When the pilot of a small aircraft climbs in, knees and hands press on the thin plastic skin just below the left door. This part holds the skin up there from the frame inside.

Measured from the cabin's centre line (y, port negative) and the ground (z), at 400 mm ahead of the hub:
- Frame: a square aluminium tube, 25 × 25 mm, running fore and aft, centred at y −296, z 987. It is welded and aged, so it must not be drilled.
- Skin: 2 mm plastic, inner face at about y −388 near z 953, curved and leaning in toward its foot.
- A door jamb lies on the skin's inside down to about z 988; stay below it.
- A 20 mm brace of the frame rises aft to the tube's underside. Beneath the pad it lies between y −279 and −301, and its top reaches z 962; stay above it there.
- Load: 500 N downward at the skin.
- Quantity: 20 a year.

The tube can't be drilled, so the pad grips it by shape and glue. A fork with jaws about 9 mm thick slides over the tube from outboard, with 0.1 mm of play on each side, and is glued. The glue takes the tilting load: 500 N at 92 mm from the tube's middle, led in through faces 25 mm apart, make 1,840 N along each jaw. Over 25 × 30 mm that is 2.5 MPa of shear, which a structural glue bears. The jaws can't do it alone: with the glue gone, the lower one would bend at 100 MPa, twice what PA12 bears, and the brace below leaves no room to thicken it enough. So the tube must be bare of paint, roughened and clean where the fork is glued.

From the fork the pad slopes down and out to meet the skin between z 935 and 972, which leaves about 16 mm under the jamb. Its outer face is cut to the skin's curve, so it bears all over and can be glued there too. PA12 printed from powder gives this fitted face without a tool.

The pad is 30 mm long. A window through its middle leaves two sloping limbs 7 to 9 mm thick. The 500 N act 43 mm beyond the window's middle, and the limbs lie 29 mm apart, measured square to their slope of 32°. The upper one is pulled with some 870 N, which over 216 mm² is 4 MPa. Being parallel, the limbs must also bend: each takes 212 N across it, which at half its length, 28 mm, makes 23 MPa. Together that is about 27 MPa, over half of the 48 MPa at which PA12 breaks. The limbs hold, with a factor of 1.8.

The part in CadQuery (millimetres):

```python
"""Port sill pad."""

import math
import cadquery as cq

CABIN = ((680, -930, 615, 240, 0.11, 0.03, 0), (720, -1090, 665, 315, 0.11, 0.03, 0), (830, -1205, 710, 365, 0.1, 0.03, 0), (985, -1240, 770, 405, 0.1, 0.03, 0),
         (1155, -1205, 795, 425, 0.1, 0.03, 0), (1335, -1105, 800, 430, 0.1, 0.02, 0), (1510, -1000, 775, 425, 0.1, 0.01, 0), (1690, -860, 730, 400, 0.1, 0, 0),
         (1850, -710, 665, 365, 0.1, 0, 0), (1975, -570, 590, 325, 0.1, 0, 0), (2050, -430, 480, 285, 0.06, 0, 0), (2110, -390, 400, 275, 0.03, 0, 0), (2185, -425, 425, 325, 0.02, 0, 0))
SKIN = 2
BOND = 0.18
SQUARE = 25
SILL_Y = 296
SEAT_Z = 1000
STEP_X, STEP_LONG, STEP_Z = -400, 30, (935, 972)
SHEET_T = 0.5
BEAM_TOP = SEAT_Z - SHEET_T
BEAM_Z = BEAM_TOP - SQUARE / 2


def blend(rows, v):
    """The row at v, 0 to 1, on the cubic B-spline that the rows steer."""
    rows = [[2 * a - b for a, b in zip(*rows[:2])], *rows, [2 * b - a for a, b in zip(*rows[-2:])]]
    k = max(0, min(int(v * (len(rows) - 3)), len(rows) - 4))
    t = v * (len(rows) - 3) - k
    weights = ((1 - t) ** 3, 3 * t**3 - 6 * t * t + 4, -3 * t**3 + 3 * t * t + 3 * t + 1, t**3)
    return [sum(w * value for w, value in zip(weights, column)) / 6 for column in zip(*rows[k:k + 4])]


def skin_point(rows, u, v):
    """The point of a shell at u, 0 to 1 round it from the tail, and v, 0 to 1 from its first row to its last."""
    z, nose, tail, half, full, flare, rake = blend(rows, v)
    c, s = math.cos(2 * math.pi * u), math.sin(2 * math.pi * u)
    r = 1 + full * (2 * c * s) ** 2
    x = (nose + tail) / 2 + (tail - nose) / 2 * r * c
    return cq.Vector(x, half * r * s * (1 + flare * r * c), z + rake * x)


def sunk_point(rows, u, v, depth):
    """The point so deep under the skin. The cabin's open rims stay in their plane."""
    p, step = skin_point(rows, u, v), 1e-4
    along, up = skin_point(rows, u + step, v) - p, skin_point(rows, u, v + step) - p
    q = p - along.cross(up).normalized() * depth
    rim = max(0, min(v, 1 - v))
    return q + up * ((p.z - q.z) / up.z * (1 - 12 * rim) ** 3) if rim < 1 / 12 else q


def hull(rows, depth, patches=8, spans=7):
    """The solid that lies so deep under the skin of these rows."""
    sections, count, levels = [], patches * spans, 2 * len(rows) + 11
    for level in range(levels):
        ring = [sunk_point(rows, (k + spans / 2) / count, level / (levels - 1), depth) for k in range(count)]

        def way(k):
            return ((ring[(k + 1) % count] - ring[k - 1]) * 8 - ring[(k + 2) % count] + ring[k - 2]) * (1 / 12)

        edges = []
        for patch in range(patches):
            k, pace = patch * spans, 1 + patch % 2
            edges.append(cq.Edge.makeSpline(
                [ring[(k + i) % count] for i in range(spans + 1)],
                tangents=[way(k) * (1 / pace), way((k + spans) % count) * (1 / pace)],
                parameters=[i * pace for i in range(spans + 1)],
                scale=False,
            ))
        sections.append(cq.Wire.assembleEdges(edges))
    return cq.Solid.makeLoft(sections)


LINING = SKIN + BOND


def make_port_sill_pad():
    """It forks round the sill, the frame's square tube, and props the skin under the door, where the pilot gets in.
    The origin is the tube's middle, 400 ahead of the hub; -y points to port and z up."""
    low, high, fork = STEP_Z[0] - BEAM_Z, STEP_Z[1] - BEAM_Z, SQUARE / 2 + 9
    shoulders = cq.selectors.BoxSelector((-1, -fork - 1, -fork - 1), (1, -fork + 1, fork + 1))
    pad = (
        cq.Workplane("YZ")
        .polyline([(SQUARE / 2, fork), (-fork, fork), (-80, high), (-150, high),
                   (-150, low), (-70, low), (-fork, -fork), (SQUARE / 2, -fork)])
        .close()
        .extrude(STEP_LONG / 2, both=True)
        .edges("|X and >Y").fillet(2)
        .edges(shoulders).fillet(6)
    )
    tube = cq.Workplane("YZ").rect(SQUARE + 0.2, SQUARE + 0.2).extrude(STEP_LONG, both=True)
    window = (
        cq.Workplane("YZ")
        .polyline([(-25, 9), (-76, high - 6), (-70, low + 9), (-25, -15)])
        .close()
        .extrude(STEP_LONG, both=True)
        .edges("|X").fillet(3)
    )
    cabin = hull(CABIN, LINING).translate(cq.Vector(-STEP_X, SILL_Y, -BEAM_Z))
    return pad.cut(tube).cut(window).intersect(cq.Workplane(obj=cabin))


result = make_port_sill_pad()
```
